A camera unit of about 0.8 g is glued to a live beetle's back. This piece is the contact between the two.

Datum: midline of the beetle, on the crown of its wing cases; x to its left, y to its rear.
- Below: the crown is level from x = −1.7 to 2.3 mm and from y = −3.7 to 2.3 mm. To the right of x = −1.7 it falls at 8.5° for 6 mm.
- Above: a rigid pad is glued on, x = −1.6 to 1.4 mm, y = −3.4 to 2.1 mm.
- Load: a hand pushes down with 3 N on a switch at x = −3.7, y = −5.7 mm.
- Dry ground and sun; ten a year.
- It must follow the shell without a sharp edge at the change of slope.

The push lands to the right of the level crown and ahead of it, so it tries to roll the unit to the right and lift its rear. I extend the contact to the side where the push falls: a seat of 3.7 × 5.5 mm, and one wing that runs 5.4 mm down the right wing case at 8.5°, both measured to the middle of the bend. The wing adds about 30 mm² of glue area to the seat's 20 mm². The left side needs no wing for this load.

The wing bears the push only where the pad presses on it. With a pad that ends at x = −1.6 mm, the bare sheet beyond it yields at about 2 N·mm, while the push brings 3 N × 2.1 mm = 6.3 N·mm. The glue under the pad's 3.0 × 5.5 mm then has to hold the unit, with a pull of up to 2.1 MPa at the rear left corner, which is too much to count on with a waxy shell. So I ask the pad's designer to carry it 3 mm farther to the right, to x = −4.6 mm. Its top stays level, and its underside slopes at 8.5° from the bend on, to lie on the wing; that makes it 0.43 mm thicker at its right edge. The pull then falls to about 0.6 MPa. The wing is flat there and takes the longer pad as it is; with the shorter one, the saddle isn't fit for the push.

PET sheet of 0.2 mm is light and gives a little on an uneven shell, while the pad above keeps the seat flat; the longer one will do the same for the upper half of the wing. The blank is a plain rectangle, cut by laser, and the wing is bent warm. The inside radius of 2 mm spreads the change of slope, so no crease presses on the shell. No tool is needed beyond a simple form, which suits ten pieces a year.

The model, in OpenSCAD:

```openscad
// Saddle. z = 0 is at the wing's lower edge; the crown, the brief's datum, lies at z = 0.8.

$fn = 96;

SADDLE_T = 0.2;
SADDLE_TOP = 1.0;
SADDLE_R = 2.0;
SADDLE_X = [-1.7, 2.0];  // the level seat; its one wing runs down the beetle's right wing case
SADDLE_Y = [-3.4, 2.1];
WING_ANGLE = 8.5;
WING_L = (SADDLE_TOP - SADDLE_T) / sin(WING_ANGLE);

knee = SADDLE_X[0];
edge = SADDLE_X[1];
seat = SADDLE_TOP - SADDLE_T;
tip = knee - WING_L * cos(WING_ANGLE);

// both faces of the bend share one centre
bend = [knee + SADDLE_R * tan(WING_ANGLE / 2), seat - SADDLE_R];
bend_steps = 8;

function bend_arc(r, from, to) = [
    for (i = [0 : bend_steps])
        let (t = from + (to - from) * i / bend_steps)
        bend + r * [-sin(t), cos(t)]
];

module section() {
    polygon(concat(
        [[tip, 0]],
        bend_arc(SADDLE_R, WING_ANGLE, 0),
        [[edge, seat], [edge, SADDLE_TOP]],
        bend_arc(SADDLE_R + SADDLE_T, 0, WING_ANGLE),
        [[tip - SADDLE_T * sin(WING_ANGLE), SADDLE_T * cos(WING_ANGLE)]]
    ));
}

translate([0, SADDLE_Y[1], 0])
    rotate([90, 0, 0])
        linear_extrude(height = SADDLE_Y[1] - SADDLE_Y[0])
            section();
```
